- Boils a stove's petrol in the burner's own flame, on its way from hose to jet.
- Datum: burner axis, bowl underside z = 0, x along the fixed leg.
- Inlet: hose fitting at (76.5, -1.5, -47), pointing back to (49, 1.5, -43).
- Outlet: brazed socket, 3.3 mm wide, in an elbow on the axis at z = -34.3. It enters radially at 15°; the socket's floor is 2.9 mm from the axis.
- Bowl slot: 36.4 x 4.4 mm, its middle 27.5 mm out at 55°, lying across that direction.
- Burner cap: 45 mm across, z = 8.8 to 18.8. Pots come down to z = 26.
- Leg eyes round the axis end at z = -32.4.
- Foot of the fixed leg, the top one: a loop of 3.2 mm wire with its corners at (37, 1.5, -27.5), (87.5, 8.75, -63.5), (87.5, -8.75, -63.5) and (38, -1.35, -28.5). The tube runs through it, and is threaded in with the hose already on.
- A 1.2 mm cleaning cable must slide through every bend.
- 300 °C at the flame, 4 bar proof.
- 50,000 a year.

Stainless 304 stands the flame, and annealed tube bends and brazes well. With 3.2 mm outside and a 0.5 mm wall, 4 bar gives only 0.4 x 1.1 / 0.5 = 0.9 MPa. The 2.2 mm bore leaves the 1.2 mm cable free.

From the hose fitting the tube runs in below the bowl and turns up through one end of the slot. It then arches on a 16 mm radius beside the cap and goes down through the other end. Its top is at 22.6 mm, 3.4 mm under the lowest pot, and it passes the cap's edge with about 7 mm to spare, in the flame.

Below the bowl it descends to the elbow's height and turns in radially, just under the leg eyes. All other bends have an 8 mm radius, 2.5 times the tube's diameter, so they do not flatten and the cable follows them.

The part in OpenSCAD (millimetres):

```openscad
// Generator.

$fn = 96;

INLET_Z = -34.3;
INLET_ANGLE = 15;
ELBOW_D = 10.8;
GEN_D = 3.2;
GEN_WALL = 0.5;
GEN_R = 8;
SOCKET_L = 2.5;
LOOP_ANGLE = 55;
LOOP_OFFSET = 27.5;
LOOP_R = 16;
LOOP_Z = 5;
LOOP_ENTRY_Z = -5;
LOOP_EXIT_Z = -2;
RISER_RADIUS = 25;  // a leg's wire passes between riser and inlet, so the finished line threads out of the foot
GEN_KNEE = [49, 1.5, -43];
GEN_END = [76.5, -1.5, -47];

d = GEN_D;
bore = GEN_D - 2 * GEN_WALL;

function unit(v) = v / norm(v);

function polar(radius, angle, z = 0) = [radius * cos(angle), radius * sin(angle), z];

function loop(along, z) = polar(LOOP_OFFSET, LOOP_ANGLE, z) + polar(along, LOOP_ANGLE - 90);

// Stations, each [point, direction], along an arc that curves from arriving towards inward.
function arc(start, arriving, inward, radius, angle) =
    let (steps = ceil($fn * angle / 360))
    [for (i = [0:steps])
        let (a = angle * i / steps)
        [start + radius * (sin(a) * arriving + (1 - cos(a)) * inward),
         cos(a) * arriving + sin(a) * inward]];

// The bends of a line from start to end, bent at each [point, radius].
function bent(start, corners, end) =
    let (points = [start, for (corner = corners) corner[0], end])
    [for (i = [1:len(corners)])
        let (
            radius = corners[i - 1][1],
            arriving = unit(points[i] - points[i - 1]),
            leaving = unit(points[i + 1] - points[i]),
            angle = acos(arriving * leaving),
            setback = radius * tan(angle / 2),
            inward = unit(leaving - arriving * (arriving * leaving))
        )
        each arc(points[i] - arriving * setback, arriving, inward, radius, angle)];

// From the nipple, through the top leg's foot, up through the bowl, over the flame and down to the elbow.
function generator_path() =
    let (
        arch_start = loop(-LOOP_R, LOOP_Z),
        arch_end = loop(LOOP_R, LOOP_Z),
        inlet = polar(ELBOW_D / 2 - SOCKET_L, INLET_ANGLE, INLET_Z),
        arch = arc(arch_start, [0, 0, 1], polar(1, LOOP_ANGLE - 90), LOOP_R, 180),
        rise = bent(GEN_END, [[GEN_KNEE, GEN_R], [loop(-LOOP_R, LOOP_ENTRY_Z), GEN_R]], arch_start),
        fall = bent(arch_end,
                    [[loop(LOOP_R, LOOP_EXIT_Z), GEN_R],
                     [polar(RISER_RADIUS, INLET_ANGLE, INLET_Z), GEN_R]],
                    inlet)
    )
    concat([[GEN_END, unit(GEN_KNEE - GEN_END)]],
           rise, arch, fall,
           [[inlet, polar(-1, INLET_ANGLE)]]);

// Points of a circle square to the path; side must never run along the path.
function ring(station, radius, side) =
    let (
        along = station[1],
        u = unit(side - along * (along * side)),
        v = cross(along, u)
    )
    [for (j = [0:$fn - 1])
        let (a = 360 * j / $fn)
        station[0] + radius * (cos(a) * u + sin(a) * v)];

// The skin runs out along the outside and back through the bore.
module tube(path, d, bore, side) {
    last = len(path) - 1;
    rings = 2 * len(path);
    points = [
        for (i = [0:last]) each ring(path[i], d / 2, side),
        for (i = [0:last]) each ring(path[last - i], bore / 2, side)
    ];
    faces = [
        for (k = [0:rings - 1], j = [0:$fn - 1])
            let (
                here = k * $fn,
                next = ((k + 1) % rings) * $fn,
                j2 = (j + 1) % $fn
            )
            each [[here + j, next + j, next + j2],
                  [here + j, next + j2, here + j2]]
    ];
    polyhedron(points = points, faces = faces, convexity = 6);
}

tube(generator_path(), d, bore, side = polar(1, LOOP_ANGLE));
```
